This rib closes the wing's centre section where a removable outer panel begins. All positions are from the axis of the 25 mm joiner tube, aft positive, on the chord plane.

- Shells above and below: leading edge −191, trailing edge +275 at the rib's inner face, and −188 and +277 at its outer face, as the wing is swept; inside height 36 mm up and 31 mm down at most.
- Cross frame, 3 mm thick, −79 to −76, open from its top to the chord plane; the rib comes down onto it.
- Launch-hook block: a tenon from inboard, −170 to −161, 10 mm high and 5.5 mm deep, pushing forward or aft with 160 N.
- Rubber grommet of the panel's connector: 30 × 14 mm, centred at +48.
- Metal bush for the panel's drag pin at +150: its pilot is 14 mm across and 5 mm long, entering from inboard, with up to 200 N up or down.

The joiner brings 140 N of lift. The panel's own rib stands 0.4 mm outboard, so nothing may protrude there. Make 300 a year.

Three fittings are let into this rib, so their depth sets its thickness. At 6 mm of birch plywood the 5.5 mm tenon and the 5 mm pilot both end inside the wood, and the outer face stays flush for the panel.

The pressures are low. The tenon bears on 5.5 × 10 mm, so 160 N gives 2.9 MPa; the pilot's 200 N on 14 × 5 mm gives the same.

Laser cutting makes the outline and every opening in one setting, so bush and joiner hole keep their distance, which the panel has to match. The openings are 0.1 to 0.2 mm over size for glue.

The frame's slot comes up from below to the chord plane. Lightening holes of 44, 44 and 24 mm lie between the fittings.

The part in CadQuery (millimetres):

```python
"""End rib. The solid's x runs aft, with the joiner's axis at x = 640, and its y points up from the chord plane.
In the formulas x is the place along the span, and y runs aft."""

import cadquery as cq
import math

APEX, ROOT_TE = 207, 763                # leading and trailing edge on the centre line
LE_SWEEP, TE_SWEEP = 27, 17.7
JOINT = 482
WEDGE, TE_HALF = 0.115, 1.0             # slope and edge of the section's straight rear part
CREST = {1: 0.45, -1: 0.7}              # share of the chord that is curved, above and below
SHELL = 0.8
BOND = 0.15
SLOT_PLAY = 0.2
WEB, END_RIB = 3, 6
SPAR_FRAME = 561
CENTRE_HOLES = (515, 594, 740)
JOINER_Y = 640
JOINER_D = 25
LEAD_Y = 688
ROOT_GROMMET = (30, 14)
DRAG_Y = 790
DRAG_BLOCK_OUT = [(6.6, -5), (7, -4.6), (7, 0), (9, 0), (9, 19)]
HOOK_BLOCK = 10
HOOK_TENON = (470, 479)                 # where the hook's block enters the end rib
SIDES = (1, -1)                         # left and right, or upper and lower


def sin(angle):
    return math.sin(math.radians(angle))


def cos(angle):
    return math.cos(math.radians(angle))


def tan(angle):
    return math.tan(math.radians(angle))


def lead(x):
    return APEX + abs(x) * tan(LE_SWEEP)


def trail(x):
    return ROOT_TE + abs(x) * tan(TE_SWEEP)


def foil(x, side, u, inset):
    """A point (y, height) of the wing section's curved part, from the nose (u = 0) to its end (u = 1), inset from the outside."""
    chord = trail(x) - lead(x)

    def outside(u):
        share = CREST[side] * (1 - cos(90 * u))
        return lead(x) + share * chord, (WEDGE * chord * (1 - share) + TE_HALF) * sin(90 * u)

    (y, h), (y0, h0), (y1, h1) = outside(u), outside(u - 1e-5), outside(u + 1e-5)
    step = math.hypot(y1 - y0, h1 - h0)
    inset *= math.hypot(1, tan(LE_SWEEP) * (h1 - h0) / step)
    return y + inset * (h1 - h0) / step, h - inset * (y1 - y0) / step


def foil_end(x, inset):
    return trail(x) - inset, TE_HALF + inset * (WEDGE - math.hypot(1, WEDGE))


def foil_table(x, side, inset):
    return [foil(x, side, k / 120, inset) for k in range(121)] + [foil_end(x, inset)]


def depth(x, y, side, inset):
    """How far the wing reaches above or below its plane."""
    table = foil_table(abs(x), side, inset)
    k = min(max(sum(p[0] <= y for p in table) - 1, 0), len(table) - 2)
    (y0, h0), (y1, h1) = table[k], table[k + 1]
    return h0 + (h1 - h0) * (y - y0) / (y1 - y0)


def rib_outline(x, thickness, inset, end):
    """The wing's section where a rib fits between both of its faces, back to y = end."""
    halves = []
    for side in SIDES:
        nose = [foil(x + thickness, side, k / 16, inset) for k in range(17)]
        halves.append([(y, side * min(h, depth(x, y, side, inset))) for y, h in nose])
    upper, lower = halves
    return (
        cq.Workplane("XY")
        .spline(upper, parameters=list(range(len(upper))))
        .lineTo(end, depth(x, end, 1, inset))
        .lineTo(end, -depth(x, end, -1, inset))
        .lineTo(*lower[-1])
        .spline(lower[::-1], parameters=list(range(len(lower))))
        .close()
    )


def lightening(x, y, largest=18):
    """Centre and radius of a hole that leaves a rim all round."""
    up, down = (depth(x, y, side, SHELL) for side in SIDES)
    return (y, (up - down) / 2), min(round((up + down) / 2 - 8), largest)


x, thickness = JOINT - END_RIB - 0.2, END_RIB
rib = rib_outline(x, thickness, SHELL + BOND, trail(x) - 16).extrude(thickness)

# Spar frame's slot
rib = (
    rib.moveTo(SPAR_FRAME + WEB / 2, -30)
    .rect(WEB + SLOT_PLAY, 60)
    .cutBlind(thickness)
)

# Joiner
rib = rib.moveTo(JOINER_Y, 0).circle(JOINER_D / 2 + 0.1).cutBlind(thickness)

for y in CENTRE_HOLES:
    centre, radius = lightening(x, y, 22)
    rib = rib.moveTo(*centre).circle(radius).cutBlind(thickness)

# Leads' grommet
rib = (
    rib.moveTo(LEAD_Y, 0)
    .rect(*[size + SLOT_PLAY for size in ROOT_GROMMET])
    .cutBlind(thickness)
)

# Drag block
rib = rib.moveTo(DRAG_Y, 0).circle(DRAG_BLOCK_OUT[1][0] + 0.05).cutBlind(thickness)

# Hook block's tenon
rib = (
    rib.moveTo(sum(HOOK_TENON) / 2, 0)
    .rect(HOOK_TENON[1] - HOOK_TENON[0] + SLOT_PLAY, HOOK_BLOCK + SLOT_PLAY)
    .cutBlind(thickness)
)

result = rib
```
